- Wear piece between two steel cams and the aluminium casting of a drone's folding arm.
- Datum: axis of the 5 mm stud that passes through the piece.
- Below: two cast ribs, each 5.1 to 10.0 mm to one side of the stud. Their height can follow the piece's thickness.
- Outward, a lip on the ribs starts 6.0 mm from the stud; inward, the casting's body starts at 15.5 mm.
- Beside the piece, from 5.7 mm inward of the stud, stand two cast ledges, 11.2 mm to each side of the stud.
- The stud swings outward, out of the piece, whenever the arm is unlocked.
- Cams: 10.5 mm radius, 48 HRC, each 3.6 to 10.5 mm to one side of the stud. Together they press with 2.5 kN and slide in and out.
- Grit, water and spray get in.
- Yearly need: 80,000.

Cams sliding under 2.5 kN would plough into cast aluminium, so a hard plate goes between. A flat shape at this volume is blanked from strip; 420 stainless then hardens to 52 HRC, a little above the cams.

It is a fork, open outward so that the stud can swing free. The 8.8 mm slot leaves 1.9 mm on each side of the stud. Each prong is 5.9 mm wide and lies over a rib. Through 2.66 mm of thickness the line load spreads to about 5.3 mm, so the 4.9 mm wide rib sees 1,250 / (4.9 x 5.3) = 48 MPa.

The plate is 21 mm long and fills the room between lip and body with 0.2 to 0.3 mm to spare at each end. Sliding cams therefore can't push it out, and adhesive only has to keep it down.

CAD program (FreeCAD, mm):

```python
"""Cam seat. A hardened fork round the stud, on which both cams slide.

The stud's axis is at x = 0, y = -42; outward is -y, and the underside, on the ribs, is at z = 0.
"""

import FreeCAD as App
import Part
from FreeCAD import Vector

LOCK_Y = -42
SEAT_T = 2.66
SEAT_W = 20.6
SEAT_Y = (-47.8, -26.8)
SEAT_SLOT = 8.8

SEAT_PLAN = [
    Vector(SEAT_SLOT / 2, LOCK_Y + SEAT_SLOT / 2, 0),
    Vector(SEAT_SLOT / 2, SEAT_Y[0], 0),
    Vector(SEAT_W / 2, SEAT_Y[0], 0),
    Vector(SEAT_W / 2, SEAT_Y[1], 0),
    Vector(-SEAT_W / 2, SEAT_Y[1], 0),
    Vector(-SEAT_W / 2, SEAT_Y[0], 0),
    Vector(-SEAT_SLOT / 2, SEAT_Y[0], 0),
    Vector(-SEAT_SLOT / 2, LOCK_Y + SEAT_SLOT / 2, 0),
]

seat = Part.Face(Part.makePolygon(SEAT_PLAN + SEAT_PLAN[:1])).extrude(Vector(0, 0, SEAT_T))
upright = [e for e in seat.Edges if e.BoundBox.ZLength > SEAT_T / 2]

result = seat.makeFillet(1.4, upright)
Part.show(result)
```
